We need the sliding rule for a combination square, 4,000 a year. It is 12 inches long, in the standard 25 × 2.4 mm section, and reads to 1/32 inch with every line within 0.1 mm of its place.

It slides edgewise in a slot 2.46 mm wide. When locked, one long edge is drawn onto two lands 45 mm apart, and the opposite edge must then be true to the lands. The pull comes from a steel tang on the underside. The tang is 1.6 mm thick across the rule and flat for 3.6 mm along it, and its crest stands 0.8 mm above the plane of the underside. Its pulling face lies 1.25 mm from the rule's centreline, toward the lands, and the pull reaches 490 N. For refitting, the tang moves back 0.8 mm. The user must be able to draw the rule out at either end and turn it end for end. Expect oil, damp and constant rubbing.

Constant rubbing and a pull on a small tang call for hard steel, so the rule is tempered spring steel strip, bought ground to thickness. That leaves only the groove, edges, ends, lines and figures to cut. Bare spring steel rusts in damp, so the rule must be kept wiped with oil.

The groove is 2.5 mm wide and 1 mm deep. The tang can move back 0.8 mm and still stand inside it, with 0.2 mm free above its crest. It runs the full length, so the rule enters from either end, and it lies on the centreline, so the rule still fits when turned end for end. The tang bears on 3.6 × 0.8 = 2.9 mm², which is 170 MPa at 490 N.

Both edges are ground, parallel within 0.02 mm. The lines are cut afterwards, measured from the ground zero end, 0.2 mm wide and 0.1 mm deep, so that rubbing does not soon remove them. The face carries 32nds and 16ths, the back 8ths and 16ths. The longest lines on the back stop 1.75 mm short of the groove.

With lines alone, the user would have to count up to 11 inch lines to read the rule. So every inch line on all four scales has its number, 1 to 11 from the zero end, cut beside it: 3 mm high, 0.1 mm deep and starting 5 mm in from the edge, which clears the eighth-inch lines by 1 mm. The quarter-inch lines are 5 mm long, but stand beyond the widest number. The cutter that makes the lines also makes the figures, in straight strokes, and the 1 has a foot so that it isn't taken for a line.

The part in CadQuery (millimetres):

```python
"""Rule."""

import cadquery as cq

INCH, RULE_INCHES = 25.4, 12
RULE_L, RULE_W = RULE_INCHES * INCH, 25
RULE_T = 2.4
GROOVE_W, GROOVE_D = 2.5, 1  # along the middle of the underside
TICK_W, TICK_D = 0.2, 0.1  # machine divided, as the shop cannot etch
TICKS_32 = {1: 10.5, 8: 4, 16: 3, 32: 2.2}  # divisions of the inch: tick length
TICKS_16 = {1: 9.5, 2: 8, 4: 5, 8: 4, 16: 2.5}
TICKS_8 = {1: 9.5, 2: 8, 4: 5, 8: 4}
FACE_SCALES = {-RULE_W / 2: TICKS_32, RULE_W / 2: TICKS_16}  # edge: scale
BACK_SCALES = {-RULE_W / 2: TICKS_8, RULE_W / 2: TICKS_16}
FIGURE_H, FIGURE_W, FIGURE_PITCH = 3, 1.8, 2.4
FIGURE_AT, FIGURE_GAP = 5, 0.8  # in from the edge; along from the middle of the inch line
STROKES = {  # of each figure, from left and low to right and high, on a grid of 0 to 2 each way
    "0": [(0, 0, 0, 2), (2, 0, 2, 2), (0, 0, 2, 0), (0, 2, 2, 2)],
    "1": [(1, 0, 1, 2), (0, 0, 2, 0), (0, 2, 1, 2)],
    "2": [(0, 2, 2, 2), (2, 1, 2, 2), (0, 1, 2, 1), (0, 0, 0, 1), (0, 0, 2, 0)],
    "3": [(2, 0, 2, 2), (0, 0, 2, 0), (0, 1, 2, 1), (0, 2, 2, 2)],
    "4": [(0, 1, 0, 2), (0, 1, 2, 1), (2, 0, 2, 2)],
    "5": [(0, 2, 2, 2), (0, 1, 0, 2), (0, 1, 2, 1), (2, 0, 2, 1), (0, 0, 2, 0)],
    "6": [(0, 0, 0, 2), (0, 2, 2, 2), (0, 1, 2, 1), (2, 0, 2, 1), (0, 0, 2, 0)],
    "7": [(0, 2, 2, 2), (2, 0, 2, 2)],
    "8": [(0, 0, 0, 2), (2, 0, 2, 2), (0, 0, 2, 0), (0, 1, 2, 1), (0, 2, 2, 2)],
    "9": [(2, 0, 2, 2), (0, 0, 2, 0), (0, 1, 2, 1), (0, 1, 0, 2), (0, 2, 2, 2)],
}


def ticks(scale):
    """Place along the rule and length of each tick of a scale."""
    fine = max(scale)
    return [(k * INCH / fine, next(length for n, length in scale.items() if k % (fine // n) == 0))
            for k in range(1, RULE_INCHES * fine)]


def figures(edge, z):
    """Strokes of the number beside each inch line of a scale, upright with the zero end at the left."""
    middle = edge * (1 - (FIGURE_AT + FIGURE_H / 2) / (RULE_W / 2))
    across, rise = (FIGURE_W - TICK_W) / 2, (FIGURE_H - TICK_W) / 2  # steps of the grid
    up = -1 if z > 0 else 1
    cutters = []
    for inch in range(1, RULE_INCHES):
        for place, figure in enumerate(str(inch)):
            start = inch * INCH + FIGURE_GAP + TICK_W / 2 + place * FIGURE_PITCH
            for left, low, right, high in STROKES[figure]:
                centre = (middle + up * rise * ((low + high) / 2 - 1), start + across * (left + right) / 2, z)
                cutters.append(cq.Workplane("XY", origin=centre)
                               .box(rise * (high - low) + TICK_W, across * (right - left) + TICK_W, 2 * TICK_D).val())
    return cutters


rule = cq.Workplane("XY").box(RULE_W, RULE_L, RULE_T, centered=(True, False, True))
rule = rule.cut(
    cq.Workplane("XY", origin=(0, 0, -RULE_T / 2))
    .box(GROOVE_W, RULE_L, GROOVE_D, centered=(True, False, False))
)
# The ticks and figures are vees but drawn square
for z, scales in ((RULE_T / 2, FACE_SCALES), (-RULE_T / 2, BACK_SCALES)):
    cutters = [cq.Workplane("XY", origin=(edge, y, z)).box(2 * length, TICK_W, 2 * TICK_D).val()
               for edge, scale in scales.items() for y, length in ticks(scale)]
    cutters += [figure for edge in scales for figure in figures(edge, z)]
    rule = rule.cut(cq.Workplane("XY").newObject(cutters))

result = rule
```
